Design the walking surface for one floor section of a walk-in switchgear building; 160 are needed a year. It lies on a flat steel deck 4,480 mm across the building and 2,250 mm along it, butts against the next section's surface, and is held by two M5 screws in tapped holes at (-150, -800) and (150, 800) mm from the deck's middle, x being across. Earth bars are welded to the deck with their inner faces at x = ±2,112.5 mm, switchgear may stand on the surface from x = ±760 mm outward, with ramps that reach in to x = ±480 mm, and between the rows it takes wet boots and steel rollers loaded with up to about 1,100 N each.

The steel deck carries the load, so this sheet only has to give grip and resist wear and wet. I use 1.2 mm aluminium 5052-H32 with a rolled tread pattern, which needs no paint. Two alike laser-cut sheets of 4,200 x 1,122 mm cover the section, with 2 mm between them.

A single piece would be too wide to buy: tread sheet this thin is ordinarily sold up to about 1,500 mm wide, and it would need 2,246 mm. Each half fits a 1,250 mm wide coil, and is ordered cut to length. The program draws one sheet; the other is the same, turned half a turn about the deck's middle.

Each sheet takes one of the two given screws and a second M5 near the joint, at (150, -100) and (-150, 100) mm. I ask the deck's designer for two M5 tapped holes to match, with the same room for the screws' ends below as at the first two. The new screws stay 100 mm from the joint's middle because a breaker truck rolled out between the rows drags its latch tooth along the floor 45 to 49 mm from it, and could catch on a screw head there. This leaves about 46 mm between tooth and head.

The width ends 12.5 mm short of each earth bar, which leaves the steel bare for welding. Along the building the two sheets and their gap take 2,246 mm, 4 mm less than the section, so neighbouring sheets don't ride up on each other when the modules are set.

Two 5.5 mm holes in each sheet take its M5 screws. A sheet weighs about 15 kg, but is long and limp, so two people carry it; the pair weighs about 30 kg.

The part in OpenSCAD (millimetres):

```openscad
// Tread sheet. Two cover a section, the second turned half a turn about the deck's middle.

$fn = 96;

MODULE = 2250;
CLEAR = 5.5;  // clearance hole for an M5 screw
TREAD_T = 1.2;
TREAD_HALF = 2100;
TREAD_GAP = 2;  // between the two sheets
TREAD_W = (MODULE - 4 - TREAD_GAP) / 2;
TREAD_SCREWS = [[-150, -800], [150, -100]];  // the second holds the sheet near the joint
eps = 0.1;

difference() {
    // the mill's rolled tread pattern is left off
    translate([-TREAD_HALF, -(MODULE - 4) / 2, 0])
        cube([2 * TREAD_HALF, TREAD_W, TREAD_T]);

    for (at = TREAD_SCREWS)
        translate([at[0], at[1], -eps])
            cylinder(d = CLEAR, h = TREAD_T + 2 * eps);
}
```
